An eccentric shaft sets the blade gap on our plate shear. At each end its 70 mm journal turns in a bush pressed into a side plate. Please design the part that closes the bush from outside and holds the shaft endways. From the plate's outer face the bush, 80.06 mm in outside diameter for its press fit in the plate, stands out 24 mm, and the journal's end nominally 21 mm. The welded frame may be 6 mm off its width, 3 mm a side, yet the shaft must keep 0.3 mm of end play at each end. Shim rings of 56 x 70 mm are available. Straight-cut gears turn the shaft, so there is no steady end thrust, and the side plate takes the roller's load. The plate can be tapped. A handle's flange, 155 mm across, sits 150 mm below the axis, and its spokes sweep past 60 mm out. Yearly need: 120.

The depth of the recess does the main work here. The journal's end may stand anywhere from 18 to 24 mm out of the plate, depending on the frame. A recess 24.3 mm deep leaves 0.3 mm of play with no shims in the narrowest frame and with 6 mm of them in the widest, so one cap suits every machine. The recess must take the bush's end as well, so it is 80.5 mm across, which leaves 0.44 mm of play. At the 80 mm of the bush's seat it would be 0.06 mm less than the bush, and the cap would jam there and could not be drawn off freely to change the shims. The cap is turned from C45, 30 mm high, which leaves a floor of 5.7 mm. Four M6 screws on a 100 mm circle hold it. Their counterbores lie between the recess and the rim, with 4.25 mm of metal inside and 3.5 mm outside, and that gives the 118 mm diameter. It clears the handle's flange by 150 − 77.5 − 59 = 13.5 mm. The counterbores are 8 mm deep.

The model, in CadQuery:

```python
"""Eccentric cap."""

import math
import cadquery as cq


def ring(count, circle, start=0, centre=(0, 0)):
    """Evenly spaced places on a pitch circle."""
    turns = [math.radians(start + 360 * k / count) for k in range(count)]
    return [(centre[0] + circle / 2 * math.cos(t), centre[1] + circle / 2 * math.sin(t)) for t in turns]


OUTER = 1500
JOURNAL_SEAT = 80
ECC_CAP_BORE = JOURNAL_SEAT + 0.5  # slips over the bush's end, which is 80.06 across for its press fit
ECC_CAP_D, ECC_CAP_T, ECC_CAP_SCREWS = 118, 30, ring(4, 100, 45)
ECC_END = 1521
SHIM, END_PLAY = (56, 69.8, 3), 0.3  # each cap takes 0 to 6 of shims, to suit a frame that is up to 6 off its width
ECC_CAP_RECESS = ECC_END + END_PLAY + SHIM[2] - OUTER
ECC_CAP_SUNK = 8
CLEAR = {3: 3.4, 4: 4.5, 5: 5.5, 6: 6.6, 8: 9, 10: 11, 12: 13.5, 16: 17.5, 20: 22}
CAP_HEAD = {3: 5.5, 4: 7, 5: 8.5, 6: 10, 8: 13, 10: 16, 12: 18, 16: 24, 20: 30}

cap = (
    cq.Workplane("XY")
    .circle(ECC_CAP_D / 2)
    .extrude(ECC_CAP_T)
    .faces(">Z")
    .edges()
    .chamfer(1.5)
    .cut(cq.Workplane("XY").circle(ECC_CAP_BORE / 2).extrude(ECC_CAP_RECESS))
    .faces(">Z")
    .workplane(origin=(0, 0, ECC_CAP_T))
    .pushPoints(ECC_CAP_SCREWS)
    .cboreHole(CLEAR[6], CAP_HEAD[6] + 1, ECC_CAP_SUNK)
)

result = cap
```
